This piece closes the underside of a 5 kg bench shaker and gives two hands a hold. Datum: bench z = 0, shaking axis x = y = 0.

It fits inside the housing's wall, whose inner face at z 6 is 240 mm wide and runs from y -152.5 (bowed, radius 297) to y 88, leaning in 4 degrees. Its corners have radii of 39 mm in front and 25 mm at the rear. A rear bay, 84 mm wide inside and with corner radii of 7 mm, reaches y 103. The housing's sides have arched openings of 88 mm radius, centred at y -14, top z 47.5.

A steel plate above, underside z 28, has M4 threads at (±84, -62) and (±84, 70). Rubber feet, 20 mm across and 6 mm high, go under the same screws. Two bumpers prop the nose at (±84, -118). Two 12 mm drain spouts come down to z 6 at (±52, -67). The control board sits above (0, -108) and a 7 W motor above (0, 50); both need air. Two belt pulleys, 40 mm across at (0, -10) and 16 mm at (0, 48), turn with their undersides at z 10.5. Hands lift with 25 N a side. Make 1,000 a year.

Deep hand hollows, bosses and vents in one thin piece suit injection moulding. I choose PC-ABS with a 2.5 mm floor.

The edge stays 0.3 mm inside the housing's wall and is 7 mm high. Behind each arch a hollow follows the same 88 mm radius and ends in a wall at x 101, so fingers find a closed pocket and can't reach the works.

Four hollow bosses rise to z 28. The foot screws pull them against the steel plate, so the load on the feet goes straight into the steel. Two ribs, 14 mm high, run from the rear bosses to the bumpers and stiffen the long nose.

Two rows of thirteen slots, each 3.5 x 44 mm, lie under board and motor. The spouts pass through tapered holes, 14 mm wide at the bottom, so that drips fall clear onto the bench.

The model, in CadQuery:

```python
"""Bottom cover."""

from math import radians, tan
import cadquery as cq

RIM_Z, WALL, DRAFT, ROOT_R = 6, 3, 4, 0.7
BODY_W, BODY_FRONT, BODY_REAR = 246, -155.5, 91
NOSE_R = 300
FRONT_R = 42
REAR_R = 28
ARCH_Y, ARCH_TOP, ARCH_R = -14, 47.5, 88
SCOOP_X, SCOOP_R = 101, 12
SPOUTS = [(-52, -67), (52, -67)]
SPOUT_D = 12
BAY, BAY_REAR, BAY_R, BAY_DRAFT = (90, 36), 106, 10, 1.5  # the housing's rear bay, measured outside
COVER_T, COVER_GAP, COVER_LIP = 2.5, 0.3, 7
VENTS, VENT, VENT_PITCH, VENT_COUNT = [(0, -108), (0, 50)], (3.5, 44), 7, 13  # under board and motor
FEET = [(x, y) for y in (-62, 70) for x in (-84, 84)]
BUMPER_Y = -118
COVER_RIB = (1.8, 14)
CHASSIS_Z = 28


def slab(size, r, z0, z1, taper=0, at=(0, 0), grow=0):
    """A round-cornered block that narrows from z0 to z1."""
    outline = cq.Sketch().rect(size[0] + 2 * grow, size[1] + 2 * grow).vertices().fillet(r + grow)
    return cq.Workplane(origin=(*at, z0)).placeSketch(outline).extrude(z1 - z0, taper=taper)


def turned(outline):
    """A round piece from its (diameter, z) corners."""
    return (
        cq.Workplane("XZ")
        .polyline([(d / 2, z) for d, z in outline])
        .close()
        .revolve(360, (0, 0, 0), (0, 1, 0))
    )


def copies(piece, places):
    """The piece repeated at each place."""
    return cq.Workplane().pushPoints(places).eachpoint(lambda loc: piece.val().moved(loc))


def pegs(places, d, z0, z1, taper=0):
    """Bosses or holes that narrow from z0 to z1."""
    peg = turned([(0, z0), (d, z0), (d - 2 * abs(z1 - z0) * tan(radians(taper)), z1), (0, z1)])
    return copies(peg, places)


def bowed(width, front, back, nose_r, front_r, back_r, inset=0):
    """An outline with straight sides and back and a bowed front."""
    height = 2 * (back - front)
    return (
        cq.Sketch()
        .push([(0, front + nose_r)])
        .circle(nose_r - inset)
        .reset()
        .push([(0, back - inset - height / 2)])
        .rect(width - 2 * inset, height, mode="i")
        .reset()
        .vertices("<Y")
        .fillet(front_r - inset)
        .reset()
        .vertices(">Y")
        .fillet(back_r - inset)
        .reset()
    )


def body_prism(inset, height):
    outline = bowed(BODY_W, BODY_FRONT, BODY_REAR, NOSE_R, FRONT_R, REAR_R, inset)
    return cq.Workplane(origin=(0, 0, RIM_Z)).placeSketch(outline).extrude(height, taper=DRAFT)


def bay(inset, top):
    return slab(BAY, BAY_R, RIM_Z, top, BAY_DRAFT, (0, BAY_REAR - BAY[1] / 2), -inset)


def arch(grow=0):
    return (
        cq.Workplane()
        .cylinder(2 * BODY_W, ARCH_R + grow)
        .rotate((0, 0, 0), (0, 1, 0), 90)
        .translate((0, ARCH_Y, ARCH_TOP - ARCH_R))
    )


def scoops(grow):
    """The two hollows for the hands, behind the arches."""
    side = cq.Plane(
        origin=(SCOOP_X - grow, 0, RIM_Z), xDir=(0, 1, 0), normal=(1, 0, -tan(radians(DRAFT)))
    )
    outside = cq.Workplane(side).rect(600, 600).extrude(400)
    return (
        arch(grow)
        .intersect(outside)
        .faces("<X")
        .edges()
        .fillet(SCOOP_R + grow)
        .mirror("YZ", union=True)
    )


floor = RIM_Z + COVER_T
recess = (
    cq.Workplane(origin=(0, 0, floor))
    .placeSketch(bowed(BODY_W, BODY_FRONT, BODY_REAR, NOSE_R, FRONT_R, REAR_R, WALL + COVER_GAP + COVER_T))
    .extrude(COVER_LIP, taper=-2)
)
p = (
    body_prism(0, COVER_LIP)
    .cut(recess)
    .union(scoops(COVER_T))
    .intersect(body_prism(WALL + COVER_GAP, ARCH_TOP))
    .cut(scoops(0))
    .union(pegs(FEET, 9, CHASSIS_Z, floor, -0.7))
)
for x, y in FEET[2:]:
    p = p.union(
        slab((COVER_RIB[0], y - BUMPER_Y), 0.5, floor, floor + COVER_RIB[1], 0.6, (x, (y + BUMPER_Y) / 2))
    )

# the largest flat face at floor height
p = (
    p.faces("|Z")
    .filter(lambda f: abs(f.Center().z - floor) < 0.01)
    .sort(lambda f: f.Area())[-1]
    .edges()
    .fillet(ROOT_R)
)

vent_places = [
    (x + (i - (VENT_COUNT - 1) / 2) * VENT_PITCH, y) for x, y in VENTS for i in range(VENT_COUNT)
]
result = (
    p.union(bay(WALL + COVER_GAP, floor))
    .cut(pegs(FEET, 4.5, RIM_Z, CHASSIS_Z, -0.7))
    .cut(pegs(SPOUTS, SPOUT_D + 2, RIM_Z, floor, -3))
    .cut(copies(slab(VENT, 1.4, RIM_Z, floor, -3), vent_places))
)
```
